At the lower edge of a solar array, a cleaning robot is steadied by a roller on a swinging arm. This spring turns the right arm toward the array.

Datum: the arm's upright pivot, seen from above, x to the right, y toward the array.

- Round the pivot: a 14 mm bush. The free height between the arm and the bush's flange is 22.6 mm.
- Fixed abutment: the upright edge of a steel tongue at x = −17, y = 5, beside the lower end of that space. The spring bears on its side away from the array.
- Moving abutment: a 5 mm upright pin on the arm, 19.5 mm from the pivot, at rest 5.3° from x toward y. It reaches 19 mm below the arm.
- The arm swings 26.5° away from the array.
- Roller: 54 mm from the pivot. Force at least 24 N at rest, at most 60 N at full swing.
- Outdoors; 200 a year.

A torsion spring fits round the bush and needs no anchor beyond the two abutments. It is coiled from 3 mm stainless spring wire at 19 mm mean diameter, so the 16 mm inside goes over the bush with 1 mm to spare all round.

The coil has 5.17 turns at 3.4 mm pitch and stands 20.6 mm high in the 22.6 mm space. Its rate is 185,000 × 3⁴ / (64 × 19 × 5.17) = 2380 N mm per radian.

The shape is as fitted at rest, already wound up by 42° and drawn centred on the pivot. But both legs push the coil away from the array, until it leans on the bush 1 mm off centre, and each leg turns back by about 3.5°. From a wind-up of 35°, the 28° left would give 1.16 N m, or about 22 N at the roller: 2 N short of the need. So the spring is made 42° more open than it is drawn: free, it has 5.05 turns at 19.4 mm mean diameter.

Of these 42°, 35° remain on the bush. That gives 1.46 N m, or 27 N at the roller. Full swing adds 26.5° and brings it to 51 N. Bending stress is then about 1100 MPa with the curvature factor, which hard-drawn spring wire can take.

Both ends are straight 18 mm legs, tangent to the coil. The lower one lies behind the tongue and the upper one on the arm's pin.

The model, in build123d:

```python
"""Right guide spring, as fitted at rest: wound up by 42 degrees from its free shape."""

import math
from build123d import *

LOWER_Y = -64
PIN_D = 5
GUIDE_W = 50
GUIDE_TONGUE = 29
GUIDE_ROLLER_D = 60
GUIDE_PLAY = 5  # of the rollers at rest; they give 24.5 more, for the array's tolerance and for steps between modules
ARM_X = 42
ARM_L = 54
ARM_PIN = 19.5
SPRING_WIRE = 3
SPRING_D = 19
SPRING_PITCH = 3.4
SPRING_TURNS = 5
SPRING_LEG = 18
STEM_AT = 24
ARM_REST = math.degrees(math.asin((-LOWER_Y - STEM_AT - GUIDE_PLAY - GUIDE_ROLLER_D / 2) / ARM_L))  # toward the array


def spring_tangent(point, gap, way):
    """Where round the coil a leg leaves it, if it passes that far inside a point."""
    return math.degrees(math.atan2(point.Y, point.X) + way * math.acos((SPRING_D / 2 + gap) / point.length))


SPRING_START = spring_tangent(Vector(GUIDE_W / 2 - ARM_X, GUIDE_TONGUE - STEM_AT), SPRING_WIRE / 2, -1)
SPRING_WIND = 360 * SPRING_TURNS + SPRING_START - spring_tangent(Vector(ARM_PIN, 0).rotate(Axis.Z, ARM_REST), (SPRING_WIRE + PIN_D) / 2, 1)


def spring_path():
    """The right spring's wire: one leg behind the tongue, the coil up the bush, and the other leg on the arm's pin."""
    with BuildLine() as path:
        coil = Helix(SPRING_PITCH, SPRING_PITCH * SPRING_WIND / 360, SPRING_D / 2, lefthand=True)
        Line(coil @ 0 + Vector(0, SPRING_LEG), coil @ 0)
        Line(coil @ 1, coil @ 1 + Vector(0, -SPRING_LEG).rotate(Axis.Z, -SPRING_WIND))
    return path.line.rotate(Axis.Z, SPRING_START).edges().sort_by(Axis.Z)


path = spring_path()
with BuildPart() as spring:
    with BuildSketch(Plane(path[0] @ 0, z_dir=path[0] % 0)):
        Circle(SPRING_WIRE / 2)
    sweep(path=Wire(path))

result = spring.part
```
